We need the gear that links the two smooth rollers of the pasta machine at 1:1. The difficulty is that the rollers' axes move between 24.5 and 27.0 mm apart as the cook sets the thickness, and the drive must never drop out of mesh.

Each roller ends in a neck 15.0 mm across with two flats 13.2 mm apart. There is 7.3 mm of length on each neck, between fixed faces, and two gears go on it. I want all four to be one part, 400,000 a year. A fixed sleeve 8 mm across stands 19.6 mm from one roller's axis. The fixed face nearer the rollers is a sheet plate with a rim; the rim's inner wall stands 15.9 mm from that same axis, and the bend at its foot has an inside radius of 2 mm.

The gears pass up to 1.25 Nm. They are greased once, behind a cover.

Centres that move 2.5 mm need long, coarse teeth. I use 12, with a tip radius of 14.7 mm, which clears the sleeve by 0.9 mm. Even so, one row has a contact ratio of only 0.7 at the widest setting. Two rows half a pitch apart bring it to 1.2.

To get that from one part, the teeth stand a quarter pitch, 7.5 degrees, off the flats of the bore. Turning the second gear over puts its teeth half a pitch from the first.

Each row is 3 mm wide, with a 0.4 mm boss on one face. Boss to boss, the pair is 6.8 mm long and the rows are 0.8 mm apart, more than the 0.5 mm of float on a neck, so a row can't touch the wrong mate.

Square tips would rub on the plate. They end 1.2 mm from its rim, where the bend stands 0.18 mm above the plate's face, and the float lets a row come right up to that face. So the tooth tips have a bevel on the face without the boss, 1 mm inward and 0.3 mm deep, which the punch forms. It clears the bend by 0.12 mm. The teeth keep their full length over the other 2.7 mm of width, so the contact ratio stays as it is.

The gear is pressed and sintered steel, hardened. If one tooth carries everything at its tip, 107 N × 4.9 mm gives about 160 MPa at the root.

The part in FreeCAD (millimetres):

```python
"""Drive gear. Its teeth stand a quarter pitch off the flats, so a gear that is turned over stands half a pitch off its neighbour."""

import FreeCAD as App
import Part
from FreeCAD import Vector
from math import acos, cos, degrees, radians, sin, sqrt


def polar(r, angle):
    return Vector(r * cos(radians(angle)), r * sin(radians(angle)), 0)


NECK_D = 15
NECK_FLATS = 13.2
# teeth, root, base, tip, half: radii, and half a tooth at the base circle in degrees
ROLLER_GEAR = (12, 9.3, 11.7, 14.7, 7.55)  # a special form near module 2
ROW_W = 3
BOSS_D = 18.2
BOSS_H = 0.4
BEVEL_W = 1  # inward from the tips; clears the bend at the foot of the plate's rim
BEVEL_H = 0.3
GEAR_PLAY = 0.1


def flatted(d, flats):
    cylinder = Part.makeCylinder(d / 2, 2 * ROW_W, Vector(0, 0, -ROW_W))
    return cylinder.common(Part.makeBox(flats, 2 * d, 2 * ROW_W, Vector(-flats / 2, -d, -ROW_W)))


def spline(points):
    curve = Part.BSplineCurve()
    curve.interpolate(points)
    return curve.toShape()


def gear_outline(gear, phase=0):
    """Involute teeth with radial flanks below the base circle; a tooth stands at the angle phase."""
    teeth, root_r, base, tip, half_base = gear
    half = lambda r: half_base - degrees(sqrt((r / base) ** 2 - 1) - acos(base / r))
    radii = [base + (tip - base) * f for f in (0, 0.1, 0.3, 0.6, 1)]
    pitch = 360 / teeth
    edges = []
    for a in [phase + k * pitch for k in range(teeth)]:
        rise, fall = [[polar(r, a + s * half(r)) for r in radii] for s in (-1, 1)]
        fall.reverse()
        root = [polar(root_r + 0.5, a + half_base), polar(root_r, a + pitch / 2), polar(root_r + 0.5, a + pitch - half_base)]
        edges += [
            Part.makeLine(polar(root_r + 0.5, a - half_base), rise[0]),
            spline(rise),
            Part.makeLine(rise[-1], fall[0]),
            spline(fall),
            Part.makeLine(fall[-1], root[0]),
            Part.Arc(*root).toShape(),
        ]
    return Part.Wire(edges)


def seat_bore(d, flats):
    return flatted(d + GEAR_PLAY, flats + GEAR_PLAY)


ROW_PHASE = 360 / ROLLER_GEAR[0] / 4

boss = Part.makeCylinder(BOSS_D / 2, BOSS_H, Vector(0, 0, -BOSS_H))

# Cuts the bevel on the face without the boss; the ring runs on past the tips and the face
tip_r = ROLLER_GEAR[3]
bevel_base = Vector(0, 0, ROW_W - 2 * BEVEL_H)
bevel = Part.makeCylinder(tip_r + BEVEL_W, 3 * BEVEL_H, bevel_base).cut(
    Part.makeCone(tip_r + BEVEL_W, tip_r - 2 * BEVEL_W, 3 * BEVEL_H, bevel_base)
)

gear = Part.Face(gear_outline(ROLLER_GEAR, ROW_PHASE)).extrude(Vector(0, 0, ROW_W))
result = gear.fuse(boss).cut(seat_bore(NECK_D, NECK_FLATS)).cut(bevel).removeSplitter()
Part.show(result)
```
